- Holds a turning hose tube on top of a pool cleaner, and comes off by hand to clear a blockage.
- Datum: the vertical swivel axis, heights above the floor in mm.
- Fixed neck: R26.1, from a deck at 150 up to 168. Two opposite sprung fingers carry barbs of R26.9, from 165 up, ramped on both sides.
- A steel washer lies on the neck up to 169. On it turns the tube's flange, R24.5, up to 171.5. Above that the tube is R19.6 with 0.6° of draft, and at 190 a wider piece begins that turns with it. This is the hub of a ring; it is snapped on the tube's thinner stem, R17.65 up to 208.5, and pulls off with 110 N.
- The body's opening round it is R33; its edge is at 177 at the sides and falls to 172 at front and rear.
- Load: it must hold 90 N upward, twice the flooded cleaner, yet yield to a firm pull by wet hands.
- Sand, chlorine, sun. 20,000 a year.

Two jobs meet here: a snap that holds the neck and a bearing that lets the tube turn. Acetal suits both, since it is springy and slides well in water. The collar is one injection moulding.

- A lip inside, R26.2 at its top, closes under the barbs. The neck's fingers do the bending and both faces are ramped, so it clicks on and pulls off again. The estimate is 160 N to remove, above the 90 N but a hard pull; it needs a test.
- The lip is 0.85 mm proud of the bore above it, about 3% of its radius, so it can be stripped off the mould's core without slides.
- An inner sleeve hangs from the roof and ends 0.3 mm above the tube's flange. It guides the tube over 17 mm with 0.15 mm radial clearance, which keeps a pulling hose from tilting it.
- Outside, R29.6 clears the opening by at least 3.4 mm, and 48 flutes run round it. Only about 3 mm of them stands above the body's opening at the sides, and 8 mm at front and rear, so the owner pulls on the ring, and the tube's flange lifts the collar by its inner sleeve. For that the hub's snap must hold more than the collar's. As drawn this fails: with holding faces at 60° from the axis, the hub lets go of the tube at 110 N, 50 N before the collar yields, and leaves a smooth stub 18.5 mm high. To pull that with 160 N, a wet hand would have to squeeze it with 400 N, at a friction of 0.2 on both sides. That is about the full grip of a strong hand, and the stub has room for one finger. So the designer of tube and hub is asked for holding faces at 70° on both, before the collar is made. At the same friction that makes the snap's hold 2.2 times as strong, about 240 N, and the ring can serve as the handle. The test must also show that the collar yields first.
- The top ends at 189.4, just below the turning piece.

CAD program (CadQuery, mm):

```python
"""Swivel collar."""

import math
import cadquery as cq

DRAFT = 0.6
SLOPE = math.tan(math.radians(DRAFT))
WALL = 2.5
LEAD = 0.4  # lead-in of bores and spigots
DECK = 150
NECK_TOP = 168
NECK_R = 26.1
NECK_BARB = 0.8
NECK_BARB_AT = 165
NECK_RAMP = NECK_BARB / math.tan(math.radians(55))
HUB_BOTTOM = 190
COLLAR_R, COLLAR_KNEE, COLLAR_TOP, COLLAR_TOP_R, FLUTES = 29.6, 180, HUB_BOTTOM - 0.6, 23, 48
WASHER = 1
SWIVEL_R = 19.6
SWIVEL_PLAY = 0.15
SWIVEL_AT = NECK_TOP + WASHER


def turned(profile):
    """The profile (radius, height) turned about Z."""
    return cq.Workplane("XZ").polyline(profile).close().revolve(360, (0, 0, 0), (0, 1, 0))


def swivel_radius(height):
    return SWIVEL_R - (height - SWIVEL_AT) * SLOPE


def make_swivel_collar():
    """It clicks over the neck's two fingers, and holds the swivel tube down on its washer."""
    inside, keeper = NECK_R + NECK_BARB + SWIVEL_PLAY, SWIVEL_AT + WALL + 2 * SWIVEL_PLAY
    running = swivel_radius(keeper) + SWIVEL_PLAY
    height = COLLAR_TOP - DECK
    narrowing = height * math.tan(math.radians(1))

    collar = turned([(0, DECK), (COLLAR_R, DECK), (COLLAR_R - narrowing, COLLAR_TOP), (0, COLLAR_TOP)])
    collar = collar.intersect(
        turned([(0, DECK), (COLLAR_R + 1, DECK), (COLLAR_R + 1, COLLAR_KNEE - 2), (COLLAR_TOP_R, COLLAR_TOP), (0, COLLAR_TOP)])
    )
    # The seam of the turned faces lies in a flute
    collar = collar.rotate((0, 0, 0), (0, 0, 1), 180 / FLUTES)
    flutes = (
        cq.Workplane("XY", origin=(0, 0, DECK))
        .polarArray(COLLAR_R + 0.3, 180 / FLUTES, 360, FLUTES)
        .eachpoint(lambda loc: cq.Solid.makeCone(0.9, 0.9 + narrowing, height).moved(loc))
    )
    collar = collar.cut(cq.Workplane(obj=cq.Compound.makeCompound(flutes.vals())))

    # Inside: the lip under the barbs, the room for the tube's flange, and the sleeve in which the tube turns
    lip = [(inside, DECK), (NECK_R + 0.25, DECK + 3), (NECK_R + 0.1, NECK_BARB_AT + 0.05), (inside, NECK_BARB_AT + NECK_RAMP + 0.1)]
    room = [(inside - 0.2, COLLAR_KNEE - 1), (COLLAR_TOP_R - 0.2, COLLAR_TOP - 4), (running + 2.25, COLLAR_TOP - 4), (running + 2.05, keeper)]
    sleeve = [(running + LEAD, keeper), (running, keeper + LEAD), (swivel_radius(COLLAR_TOP) + SWIVEL_PLAY, COLLAR_TOP)]
    return collar.cut(turned([(0, DECK), *lip, *room, *sleeve, (0, COLLAR_TOP)]))


result = make_swivel_collar()
```
